A battery module must be drawn the last 8 mm or more into its bay against 300 N, by a hand that gives at most 70 N, and then stay locked. Design the lever.

Datum: its vertical pivot, a 6 mm round shoulder; x to the user's left, y towards the user, z up from the lever's seat, in mm. The module's front panel is the plane y −16.2 and ends at x 90.5. A fixed bay lug lies to the right, from x −9 outward, and rises to z 6.4. With the module home, the lug's inner face is at y 4 and the lever pushes outward on it. With the lever swung open by 70°, everything on it must pass to the left of the lug.

A captive screw locks it to the panel at x 68, z 19.4; its ferrule needs a 7.9 mm hole in a face lying on the panel. Galvanised surroundings, indoors. 20,000 a year.

The lug sets the nose. It is 8 mm wide with a round end centred 13 mm from the pivot, so its crest reaches y 4 when shut. Open at 70°, it extends 13 × cos 70° + 4 = 8.4 mm to the right and passes the lug at 9 mm. From 44° to shut it draws 13 × sin 44° = 9 mm.

The arm runs 86 mm to the left, within the panel. Its tab is 30 mm long with its middle at 71 mm, so the hand needs 300 × 13 / 71 = 55 N before friction.

The tab is folded up to lie flat on the panel, where it takes the screw's ferrule and gives the fingers a broad face.

In 2 mm galvanised steel the nose's root, 6.7 mm from the load, bends at 300 × 6.7 / 21.3 mm³ = 94 MPa, under half of yield. The 15 mm hub has a 6.2 mm hole for free turning.

One fold and a flat outline suit a small progressive die, followed by tumbling.

CAD program (FreeCAD, mm):

```python
"""Retainer."""

import FreeCAD as App
import Part
from FreeCAD import Vector
from math import radians, sin

PLATE = 2
NOSE_L, NOSE_R, HUB_R, LEVER_L, LEVER_OPEN, LEVER_TAB = 13, 4, 7.5, 86, 70, (30, 30)
LEVER_X = -37
LEVER_OUT = NOSE_L * sin(radians(LEVER_OPEN)) + NOSE_R
EAR_Z = 5
PIVOT_D = 6
PIVOT_PLAY = 0.2
WASHER_T = 1.6
THUMB_X = 31
THUMB_Z = 26
FERRULE_HOLE = 7.9
LEVER_Z = EAR_Z + WASHER_T

wide, high = LEVER_TAB


def slot(x1, x2, r):
    """Plate with round ends of radius r centred at x1 and x2."""
    a, b = Vector(x1, -r, 0), Vector(x2, -r, 0)
    c, d = Vector(x2, r, 0), Vector(x1, r, 0)
    wire = Part.Wire([
        Part.LineSegment(a, b).toShape(),
        Part.Arc(b, Vector(x2 + r, 0, 0), c).toShape(),
        Part.LineSegment(c, d).toShape(),
        Part.Arc(d, Vector(x1 - r, 0, 0), a).toShape(),
    ])
    return Part.Face(wire).extrude(Vector(0, 0, PLATE))


lever = slot(0, LEVER_L - HUB_R, HUB_R)
nose = slot(-NOSE_L, NOSE_L, NOSE_R)

# folded tab, inside radius PLATE
x = LEVER_L - wide
bend = Vector(x, 2 * PLATE - LEVER_OUT, 2 * PLATE)
diagonal = Vector(0, -sin(radians(45)), -sin(radians(45)))
p1 = Vector(x, 0, 0)
p2 = Vector(x, 2 * PLATE - LEVER_OUT, 0)
p3 = Vector(x, -LEVER_OUT, 2 * PLATE)
p4 = Vector(x, -LEVER_OUT, high)
p5 = Vector(x, PLATE - LEVER_OUT, high)
p6 = Vector(x, PLATE - LEVER_OUT, 2 * PLATE)
p7 = Vector(x, 2 * PLATE - LEVER_OUT, PLATE)
p8 = Vector(x, 0, PLATE)
profile = Part.Wire([
    Part.LineSegment(p1, p2).toShape(),
    Part.Arc(p2, bend + diagonal * (2 * PLATE), p3).toShape(),
    Part.LineSegment(p3, p4).toShape(),
    Part.LineSegment(p4, p5).toShape(),
    Part.LineSegment(p5, p6).toShape(),
    Part.Arc(p6, bend + diagonal * PLATE, p7).toShape(),
    Part.LineSegment(p7, p8).toShape(),
    Part.LineSegment(p8, p1).toShape(),
])
tab = Part.Face(profile).extrude(Vector(wide, 0, 0))
corners = [
    e for e in tab.Edges
    if e.BoundBox.ZMin > high - 0.01 and e.BoundBox.XLength < 0.01
]
tab = tab.makeFillet(5, corners)

pivot = Part.makeCylinder((PIVOT_D + PIVOT_PLAY) / 2, PLATE)
ferrule = Part.makeCylinder(
    FERRULE_HOLE / 2,
    2 * PLATE,
    Vector(THUMB_X - LEVER_X, -LEVER_OUT, THUMB_Z - LEVER_Z),
    Vector(0, 1, 0),
)

result = lever.multiFuse([nose, tab]).cut(pivot).cut(ferrule).removeSplitter()
Part.show(result)
```
